Inside a lamp's igniter a pull rod carries this part 16 mm down and up again. On the way down it must scrape a pellet on a waxed strip hard enough to fire it; on the way up it must push the strip along.

Take the rod's end face as height 0 and its axis as x = 0. The rod is 5 mm across and ends in a 2.2 mm tail, to which your part is fixed. The channel is 5.6 mm wide. Its back wall is at x = −5, and the strip's face, 5 mm wide and backed by a rack, at x = 7. With the rod up, the channel is open to height 18, and a fixed 6 mm boss on the axis has its centre at 4.26. The part must straddle that boss and hold the rod up by friction. The pull may reach 20 N. Yearly need: 8,000.

Grip, scrape and friction all come from one bent leaf. I blank it from 0.46 mm spring steel, 5 mm wide to match the strip, and form it on a multi-slide.

A flat base with a 2.2 mm hole sits on the rod's end. Two tongues rise from it, 7.8 mm apart inside at the base, so they pass the 6 mm boss with 0.9 mm each side. Their bends have an inside radius of 1.9 mm, four thicknesses, to avoid cracking.

The front tongue turns 75 degrees towards the strip and ends in three claws. Standing nearly square to it, they bite in both directions. The back tongue leans out 4 degrees and is shaped to reach 0.2 mm past the wall, so it is sprung when fitted; this gives the friction. Its end is turned inward by 30 degrees so that it slides. The whole is about 17 mm high and stays inside the channel.

CAD program (FreeCAD, mm):

```python
"""Scratcher."""

import FreeCAD as App
import Part
from FreeCAD import Vector
from math import asin, cos, degrees, radians, sin

BACK_X = -5
STRIP_X = 7
STRIP_W = 5
LEAF_T = 0.46
LEAF_R = 1.9
LEAF_BASE = 4
LEAF_L = 12.2
HEEL_PRESS = 0.2  # the back tongue is drawn so far into the wall on which it presses
CLAW_ANGLE, CLAWS, HEEL_ANGLE, HEEL_L = 75, 3, 30, 1.5  # the claws stand nearly square to the strip, and bite both ways
CLAW_GAP = [(0, 0.7), (-0.8, 0.3), (-0.8, -0.3), (0, -0.7)]
ROD_HOLE = 2.2


def leaf_sizes():
    """Lean of the back tongue and length of the claw, with which they reach wall and strip."""
    side = LEAF_BASE / 2 + LEAF_R + LEAF_T
    lean = degrees(asin((HEEL_PRESS - BACK_X - side) / LEAF_L))
    claw = (STRIP_X - side - LEAF_R * (1 - cos(radians(CLAW_ANGLE)))) / sin(radians(CLAW_ANGLE))
    return lean, claw


def polar(start, length, angle):
    """Point at a length and angle from the start."""
    return start + Vector(cos(radians(angle)), 0, sin(radians(angle))) * length


def leaf_line(depth):
    """Ends of the lines and bends from heel to claw, with the middle of each bend, at a depth in the leaf."""
    r = LEAF_R + LEAF_T - depth
    back = Vector(-LEAF_BASE / 2, 0, LEAF_R + LEAF_T)
    heel = polar(back, LEAF_L, 90 + lean)
    front = Vector(LEAF_BASE / 2, 0, LEAF_R + LEAF_T)
    top = front + Vector(2 * LEAF_R + LEAF_T, 0, LEAF_L)
    heel_end = polar(heel, r, 180 + lean - HEEL_ANGLE)
    claw_start = polar(top, LEAF_R + depth, 180 - CLAW_ANGLE)
    return [
        polar(heel_end, HEEL_L, 90 + lean - HEEL_ANGLE),
        heel_end,
        polar(heel, r, 180 + lean - HEEL_ANGLE / 2),
        polar(heel, r, 180 + lean),
        polar(back, r, 180 + lean),
        polar(back, r, 225 + lean / 2),
        Vector(back.x, 0, depth),
        Vector(front.x, 0, depth),
        polar(front, r, 315),
        Vector(front.x + r, 0, front.z),
        Vector(front.x + r, 0, top.z),
        polar(top, LEAF_R + depth, 180 - CLAW_ANGLE / 2),
        claw_start,
        polar(claw_start, claw, 90 - CLAW_ANGLE),
    ]


lean, claw = leaf_sizes()
outer = leaf_line(0)
inner = leaf_line(LEAF_T)
tip = outer[-1]

# lines and tangent bends take turns along both sides of the leaf
profile = []
for side, end in ((outer, inner[-1]), (inner[::-1], outer[0])):
    for i in range(0, len(side), 3):
        profile.append(Part.LineSegment(side[i], side[i + 1]))
        if i + 3 < len(side):
            profile.append(Part.Arc(*side[i + 1:i + 4]))
    profile.append(Part.LineSegment(side[-1], end))
face = Part.Face(Part.Wire([curve.toShape() for curve in profile]))
leaf = face.translated(Vector(0, -STRIP_W / 2, 0)).extrude(Vector(0, STRIP_W, 0))

rod_hole = Part.makeCylinder(ROD_HOLE / 2, LEAF_T)

# gaps between the claws
claw_plane = App.Placement(tip, App.Rotation(Vector(0, 1, 0), CLAW_ANGLE - 90))
gaps = []
for i in range(1, CLAWS):
    middle = STRIP_W * (i / CLAWS - 1 / 2)
    points = [Vector(x, middle + y, -LEAF_T) for x, y in CLAW_GAP + CLAW_GAP[:1]]
    gap = Part.Face(Part.makePolygon(points)).extrude(Vector(0, 0, 2 * LEAF_T))
    gap.Placement = claw_plane
    gaps.append(gap)

result = leaf.cut(rod_hole)
for gap in gaps:
    result = result.cut(gap)
Part.show(result)
```
